A blue status light on a ball launcher shines through a window in a round plastic collar, and this piece closes the window. At the window's middle the collar's wall runs from 48.5 to 50.9 mm from the collar's axis; the opening is 18.2 mm wide and 9.2 mm high, with 1.6 mm corners. A board with two blue LEDs stands behind it, its front face 43.8 mm from the same axis. The piece goes in from inside, must not be pushed out or in by a finger or a stray ball, and keeps out rain. The maker needs 5,000 a year.

The piece has to pass light and survive a ball, so I mould it in blue-tinted polycarbonate.

The block that fills the window is 18 × 9 mm, with 0.1 mm of play all round. Its face follows the collar's curve and ends flush, so that nothing catches a ball or holds water.

Behind the wall a flange stands out by 1 mm on every side and is about 1 mm thick. It stops the lens from leaving outward and gives a ledge for the glue, which seals the joint and holds against a push from outside. The flange is curved like the collar's inner wall, so the glue line stays even.

The back is a plain curve, 47.5 mm from the axis. That leaves 3.7 mm to the board in the middle for the LEDs. Two mould halves, parted along the flange, form the whole piece without slides.

The part in FreeCAD (millimetres):

```python
"""Lens. The collar's axis is z, and the window faces -y with its middle at z = 115."""

import FreeCAD as App
import Part
from FreeCAD import Vector

WALL = 2.2
COLLAR_R = 51
COLLAR_Z = (101, 128)
LENS = (18, 9)
LENS_Z = 115
LENS_FLANGE = 1
TRACK_TOP = 125


def lens_block(grow, depth):
    """Along -y from the collar's axis, at the height of the light."""
    width, height = LENS[0] + 2 * grow, LENS[1] + 2 * grow
    block = Part.makeBox(width, depth + 1, height, Vector(-width / 2, -COLLAR_R - 1, LENS_Z - height / 2))
    corners = [e for e in block.Edges if e.BoundBox.YLength > depth]
    return block.makeFillet(1.5 + grow, corners)


def collar_wall(inset):
    low, high = COLLAR_Z
    return Part.makeCone(COLLAR_R - 0.3 - inset, COLLAR_R - inset, high - low, Vector(0, 0, low))


lens = lens_block(0, WALL + 2).common(collar_wall(0))
flange = lens_block(LENS_FLANGE, WALL + 3).common(
    Part.makeCone(COLLAR_R - WALL - 0.1, COLLAR_R - WALL - 0.4, TRACK_TOP + 0.8 - COLLAR_Z[0], Vector(0, 0, COLLAR_Z[0]))
)
lens = lens.fuse(flange).removeSplitter()
lens = lens.cut(Part.makeCylinder(COLLAR_R - WALL - 1.3, 2 * LENS[1], Vector(0, 0, LENS_Z - LENS[1])))

result = lens.removeSplitter()
Part.show(result)
```
